A drone's camera unit, about 11 g, hangs from three soft rubber dampers, and this part joins the two. Origin on the camera's tilt axis, in the middle; x left, y aft, z up; mm.

Dampers stand on it at (0, -2.2), (16.2, 11.5) and (-16.2, 11.5). Each has a neck 3.4 across that grips a sheet 1.2 thick, with its top face at z = 14.8.

The camera's yoke ends at z = 13.6. Its two side walls have outer faces at x = ±12.65, and each takes a 1.4 mm screw from the side at y = 18.7, z = 10.9.

A servo's ear, its boss and its screw's head rise through this level between x = -12.65 and -4.4, y = 10.3 to 14.2. Leads come up at y = 12.25, at x = -2 to 0 and x = 8.

The unit sways, and the bay's walls are at x = ±20.8 and y = 24.1. Build volume is 100,000 a year.

The dampers ask for a 1.2 mm sheet with three 3.4 mm holes, and the yoke's top puts its underside at z = 13.6. The load is only 11 g, so moulded ABS serves.

In plan the sheet is a blunt triangle round the dampers, narrow at the front one and 38.8 mm wide behind. That leaves 1.4 mm on each side for sway, and 1.9 mm at the back.

Two lugs, also 1.2 mm thick, hang down outside the yoke's walls. The side screws pass through them, so the screws carry the weight across their shanks instead of pulling out of the plastic. Their holes lie across the mould's opening direction, and a pin from each side forms them.

One opening, 6 mm wide and running nearly from lug to lug, lets the servo's ear, its boss and all the leads through. The strips ahead of it and behind it still tie the two sides together.

The model, in CadQuery:

```python
"""Camera plate."""

import cadquery as cq

WALL = 1.2
RIB_DRAFT = 0.6  # ribs, bosses and bores
CLEAR = 1.6
YOKE_X = 11.55
YOKE_T = 1.1
MODULE = 0.5
GEAR_TEETH = 26
PINION_TEETH = 23
SERVO_Y = MODULE * (GEAR_TEETH + PINION_TEETH) / 2
TOWER = (8.7, 20.8, -8.7, 13.6)  # the yoke behind the head: y, y, z, z
YOKE_SCREWS = [(18.7, 10.9), (18.7, -6.7)]
DAMPERS = [(0, -2.2), (16.2, 11.5), (-16.2, 11.5)]
DAMPER_NECK = 3.4
PLATE_Z = TOWER[3]

(_, nose), (wing, y), lug = DAMPERS[0], DAMPERS[1], YOKE_X + YOKE_T
screw_y, screw_z = YOKE_SCREWS[0]
half = [(4.5, nose - 3.6), (wing + 3.2, y - 4), (wing + 3.2, TOWER[1] + 1.4)]

plate = (
    cq.Workplane("XY", origin=(0, 0, PLATE_Z))
    .polyline(half + [(-px, py) for px, py in reversed(half)])
    .close()
    .extrude(WALL)
    .edges("|Z and (not >Y)")
    .fillet(3)
    .edges("|Z and >Y")
    .fillet(2)
)

lugs = (
    cq.Workplane("YX", origin=(lug + WALL / 2, screw_y, PLATE_Z))
    .rect(2 * 2.4, WALL)
    .extrude(PLATE_Z - (screw_z - 2.2), taper=RIB_DRAFT)
    .mirror("YZ", union=True)
)

# for the servo's ear and the leads
x0, x1 = -lug - 0.3, lug - 1.5
window = (
    cq.Workplane("XY", origin=((x0 + x1) / 2, SERVO_Y, PLATE_Z))
    .rect(x1 - x0, 6)
    .extrude(WALL)
    .edges("|Z")
    .fillet(1)
)

dampers = (
    cq.Workplane("XY", origin=(0, 0, PLATE_Z))
    .pushPoints(DAMPERS)
    .circle(DAMPER_NECK / 2)
    .extrude(WALL)
)

screws = (
    cq.Workplane("YZ")
    .center(screw_y, screw_z)
    .circle(CLEAR / 2)
    .extrude(20, both=True)
)

result = plate.union(lugs).cut(window).cut(dampers).cut(screws)
```
